Your part is the front wall of a welded gear case that holds 3 litres of oil. A cast carrier with the pinion bolts onto it. Datum is the centre of the carrier's seat.

The carrier has a Ø226 flange, a Ø179.92 pilot and eight M10 bolts on Ø204, the first 16° above the horizontal on the right. Thread-locking compound holds the bolts and seals their threads against the oil. Its pilot sets the pinion's place in the mesh. The belts pull sideways on its pulley with 800 N, 205 mm in front of the seat.

Floor and roof plates lie 246 mm apart, with the datum halfway. The case's side walls, 236 mm over their outsides, meet this wall from behind. The main shaft stands upright 45 mm behind the seat. Round it, a Ø72 bearing sleeve hangs from the roof, down to 51.5 mm above the datum.

At assembly, the Ø160 crown gear, 50 mm high with its hub, goes in through this wall, lying flat. Quantity: 1,000 a year.

One round opening can serve both assembly and location: at Ø180 it passes the Ø160 crown gear, which with its hub is at most √(160² + 50²) = 168 mm from corner to corner, and then centres the carrier's pilot with 0.08 mm of play.

The wall is a 236 × 246 mm plate of 12 mm S235, cut by laser. Opening and seat are machined after the case is welded, so that weld distortion does not tilt the pinion. The seat is faced 2 mm deep over Ø228, which leaves 10 mm of thread for the M10 bolts.

The belts tip the carrier with 800 N × 205 mm = 164 N m. The most loaded of eight bolts on Ø204 takes about 4 × 164,000 / (8 × 204) = 400 N, which is little for M10.

The bearing sleeve reaches forward to 45 − 36 = 9 mm behind the seat, but the plate is 10 mm thick there. So the sleeve's Ø72 bore is carried on down the plate's back, as a groove 1 mm deep above the opening.

The model, in build123d:

```python
"""Case front. The origin is the centre of the carrier's seat; the wall lies flat, its front toward +Z and its top toward +Y."""

from build123d import *

STAND_H = 246
CASE_W = 236
FRONT_T = 10
CASE_FRONT = 45
FACING, FACING_ROOM = 2, 1  # the carrier's seat is milled so deep into the welded case, and so far past the carrier's flange
CARRIER_D = 226
CARRIER_PCD = 204
CARRIER_BOLTS = 8
CARRIER_TURN = 16
CARRIER_PILOT = 180
QUILL_D = 72
CUT = Mode.SUBTRACT


def outline(*corners, on=Plane.XZ):
    """A closed sketch through corners (u, v) or (u, v, radius)."""
    points = [c[:2] for c in corners]
    area = sum(a[0] * b[1] - a[1] * b[0] for a, b in zip(points, points[1:] + points[:1]))
    with BuildSketch(on) as sketch:
        Polygon(*(points if area > 0 else points[::-1]), align=None)
        for u, v, *radius in corners:
            if radius:
                fillet(sketch.vertices().sort_by_distance((u, v, 0))[0], radius[0])
    return sketch.sketch


def panel(u0, u1, v0, v1, radius=0, on=Plane.XY):
    """A rectangle by its sides, with round corners."""
    return outline(*[(u, v, radius) if radius else (u, v) for u, v in ((u0, v0), (u1, v0), (u1, v1), (u0, v1))], on=on)


def level(z):
    return Plane.XY.offset(z)


def up(z):
    return Pos(0, 0, z)


def circle_of(pcd, count, start=0):
    return [Rot(0, 0, start + 360 * k / count) * Pos(pcd / 2, 0) for k in range(count)]


def rod(start, end, d, mode=Mode.ADD):
    """A round bar or hole from point to point."""
    way = Vector(end) - Vector(start)
    add(Solid.make_cylinder(d / 2, way.length, Plane(origin=start, z_dir=way)), mode=mode)


with BuildPart() as part:
    extrude(panel(-CASE_W / 2, CASE_W / 2, -STAND_H / 2, STAND_H / 2, on=level(-FRONT_T)), FRONT_T + FACING)
    with Locations(up(FACING)):
        CounterBoreHole(CARRIER_PILOT / 2, CARRIER_D / 2 + FACING_ROOM, FACING)
    rod((0, 0, -CASE_FRONT), (0, STAND_H / 2, -CASE_FRONT), QUILL_D, CUT)  # the bearing sleeve's bore runs on down the plate's back
    with Locations(*circle_of(CARRIER_PCD, CARRIER_BOLTS, CARRIER_TURN)):
        Hole(10 / 2)  # M10

result = part.part
```
